- Holds a robot's cable harness where it leaves the hollow swivel axis, and leads it on to the shoulder.
- Datum: midway between two M8 threads, 28 apart along x, in a level face; z up; mm.
- Harness clamp: a pair of plastic jaws, 76 wide and 20 high, bolted by two M6 at x 61 and 119, z 90, against a plane at y 37.
- A fixed cable tube, 90 across, stands upright at x 90, y 62 and ends at z 76. The bracket turns round it and must not touch.
- The harness is then tied at x −48, z 157, running along x, and at x −182, z 225, running upward, each time in front of the same plane.
- Allow 200 N at the clamp, any way, from the harness's weight and twist.
- 400 a year.

Clamp and both ties lie before one upright plane, and the threads in a level one. One sheet with a single bend joins them: 8 mm S235, laser cut, with a foot 54 mm wide.

The upright leg stays at x 27 or less up to z 64, 23 mm from the tube. The rounded corner above that reaches x 33 at the tube's end, where 17 mm are left. From it a short arm reaches over to the clamp. Its lower edge is at about z 80, nearly 4 mm above the tube's end. That arm is 25 mm high, and 200 N at 63 mm from the leg gives 12,600/267 = 47 MPa, well within mild steel.

A longer arm runs the other way at about z 143 to 169 and then turns up as a strip 22 mm wide, so each tie wraps a bar that lies along the harness. Rounded corners lead from one to the other.

The blank is tumbled before bending, which takes off the sharp edges that would cut into the ties. So the outline is drawn without a chamfer.

The jaws' holes are drilled in a jig after bending, so bending errors don't shift them.

The part in build123d (millimetres):

```python
"""Cable bracket."""

import math
from typing import NamedTuple
from build123d import *

LID_Z = 450
STOCK = 3
PITCH = {3: 0.5, 4: 0.7, 5: 0.8, 6: 1, 8: 1.25, 10: 1.5, 12: 1.75, 16: 2, 20: 2.5, 24: 2}


class Hub(NamedTuple):
    """A circle that an outline wraps round. A plain (u, v, r) is a corner rounded by r."""
    u: float
    v: float
    r: float


def outline(corners, inset=0.0):
    """The closed wire of lines and tangent arcs through corners and round hubs, drawn in by inset."""
    if sum(a[0] * b[1] - a[1] * b[0] for a, b in zip(corners, [*corners[1:], corners[0]])) < 0:
        corners = corners[::-1]
    wraps = [c.r if isinstance(c, Hub) else 0 for c in corners]
    normals, arcs = [], []
    for k, b in enumerate(corners):
        a = corners[k - 1]
        way = math.atan2(b[1] - a[1], b[0] - a[0]) - math.acos((wraps[k - 1] - wraps[k]) / math.dist(a[:2], b[:2]))
        normals.append(way)
    for k, corner in enumerate(corners):
        first, turn = normals[k], (normals[(k + 1) % len(corners)] - normals[k]) % math.tau
        if not wraps[k] and turn > math.pi:
            turn -= math.tau
        rays = [Vector(math.cos(first + turn * t), math.sin(first + turn * t)) for t in (0, 0.5, 1)]
        r = max(corner[2] - inset, 2) if turn > 0 else -corner[2] - inset
        centre = Vector(*corner[:2]) - rays[1] * (0 if wraps[k] else (r + inset) / math.cos(turn / 2))
        arcs.append([centre + ray * r for ray in rays])
    return Wire([e for k, arc in enumerate(arcs) for e in (Edge.make_line(arcs[k - 1][2], arc[0]), Edge.make_three_point_arc(*arc))])


def spun(profile):
    """A profile of (radius, z) revolved about z."""
    points = [p for k, p in enumerate(profile) if p != profile[k - 1]]
    return Solid.revolve(Face(Wire.make_polygon([(r, 0, z) for r, z in points])), 360, Axis.Z)


def spot(out, x=0.0, y=0.0, z=0.0):
    """A place on a face whose outward direction is out, such as "-Y"."""
    way = [0, 0, 0]
    way["XYZ".index(out[1])] = 1 if out[0] == "+" else -1
    return Plane((x, y, z), (0, 1, 0) if out[1] == "X" else (1, 0, 0), tuple(way)).location


def lifted(places, by):
    return [p * Pos(0, 0, by) for p in places]


class Holes(NamedTuple):
    """Holes at places: "drill", "tap", "ream", or "sink" for a flat-bottomed counterbore. depth is that of the full diameter."""
    places: list
    d: float
    depth: float
    kind: str = "drill"
    fine: float = 0
    countersink: float = 0  # diameter of a 90 degree mouth

    @property
    def pitch(self):
        return self.fine or PITCH.get(self.d, 0)

    @property
    def drill(self):
        return {"tap": round(self.d - self.pitch + 0.01, 1), "ream": self.d - 0.2}.get(self.kind, self.d)

    @property
    def drilled(self):
        return self.depth + {"tap": 3 * self.pitch, "ream": 0.6}.get(self.kind, 0)

    def cut(self):
        point, wall = 0 if self.kind == "sink" else 0.3 * self.drill, self.depth + 0.5 * (self.kind == "ream")
        r = self.countersink / 2
        mouth = [(r, STOCK), (r, 0), (self.d / 2, self.d / 2 - r)] if r else [(self.d / 2, STOCK)]
        hole = spun([(0, STOCK), *mouth, (self.d / 2, -wall), (self.drill / 2, -wall), (self.drill / 2, -self.drilled), (0, -self.drilled - point)])
        return [p * hole for p in self.places]


def machine(features):
    """Takes the machined features out of the part that is being built."""
    if features:
        add([tool for feature in features.values() for tool in feature.cut()], mode=Mode.SUBTRACT)


LID_TOP = LID_Z + 25
BRACKET_AT, BRACKET_HOLES = spot("+Z", -90, -62, LID_TOP), ((-14, 14), (0,))
SLEEVE_TOP = 551  # it guards the harness up to the clamp
K_FACTOR = 0.38


class Sheet(NamedTuple):
    """A flat blank: holes are (u, v, diameter), windows outlines; a bend (from, to, 90 or -90) folds what lies to its left, on a radius of one thickness."""
    t: float
    edge: list
    holes: tuple = ()
    windows: tuple = ()
    bends: tuple = ()
    broken: float = 0  # chamfer round the outline, on both faces


def allowance(t):
    return math.pi / 2 * (1 + K_FACTOR) * t


def bend_line(outside, t):
    """Where the bend line lies in the flat, for a flange whose outer face stands at outside."""
    return outside - 2 * t + allowance(t) / 2


def folded(sheet):
    t, zone = sheet.t, allowance(sheet.t)
    with BuildPart() as part:
        with BuildSketch():
            add(Face(outline(sheet.edge)))
            for window in sheet.windows:
                add(Face(outline(window)), mode=Mode.SUBTRACT)
            for u, v, d in sheet.holes:
                with Locations((u, v)):
                    Circle(d / 2, mode=Mode.SUBTRACT)
        extrude(amount=t)
        if sheet.broken:
            chamfer([edge for face in part.faces().filter_by(Axis.Z) for edge in face.outer_wire().edges()], sheet.broken)
        for a, b, angle in sheet.bends:
            line = Plane((*a, 0), Vector(*b) - Vector(*a), (0, 0, 1)).location * Pos(0, -zone / 2)
            hinge = Axis((0, 0, 2 * t if angle > 0 else -t), (angle, 0, 0)).located(line)
            beyond = Solid.make_box(2000, 1000, 2000, Plane((-1000, 0, -1000)))
            flange = (part.part & (line * Pos(0, zone) * beyond)).solid().translate(Plane(line).y_dir * -zone).rotate(hinge, 90)
            section = line * Face(Wire.make_polygon([(0, 0, 0), (math.dist(a, b), 0, 0), (math.dist(a, b), 0, t), (0, 0, t)]))
            if sheet.broken:
                section = section.chamfer_2d(sheet.broken, sheet.broken, section.vertices())
            add(line * beyond, mode=Mode.SUBTRACT)
            add([Solid.revolve(section, 90, hinge), flange])
    return part.part


def corner_holes(us, vs, d, at=(0, 0)):
    return [(at[0] + u, at[1] + v, d) for u in us for v in vs]


CLAMP_T = 20
CLAMP_H = 27
CLAMP_SCREWS = (-29, 29)
TURRET_CLAMP_AT = Pos(0, 2, SLEEVE_TOP + 4)
CABLE_BRACKET = Sheet(8, [(-27, -14, 6), (27, -14, 6), (27, 102, 16), (132, 102, 6), (132, 127, 6), (50, 127, 20), (2, 191, 10), (-145, 191, 25), (-172, 218, 25), (-172, 264, 5), (-194, 264, 5), (-194, 206, 40),
                          (-153, 165, 40), (-27, 165, 4)], corner_holes(*BRACKET_HOLES, 9), bends=[((-27, bend_line(37, 8)), (27, bend_line(37, 8)), 90)])
JAW_HOLES = {"screw holes": Holes([spot("-Y", u, -CLAMP_H, CLAMP_T / 2) for u in CLAMP_SCREWS], 6.6, CLAMP_H)}
CABLE_BRACKET_HOLES = {"clamp holes": Holes([BRACKET_AT.inverse() * TURRET_CLAMP_AT * p for p in lifted(JAW_HOLES["screw holes"].places, CABLE_BRACKET.t)], 6.6, CABLE_BRACKET.t)}


def point(frame, x=0.0, y=0.0, z=0.0):
    return [round(v, 4) for v in (frame * Pos(x, y, z)).position]


sheet = CABLE_BRACKET
features = CABLE_BRACKET_HOLES

with BuildPart() as part:
    add(folded(sheet))
    machine(features)

result = part.part
```
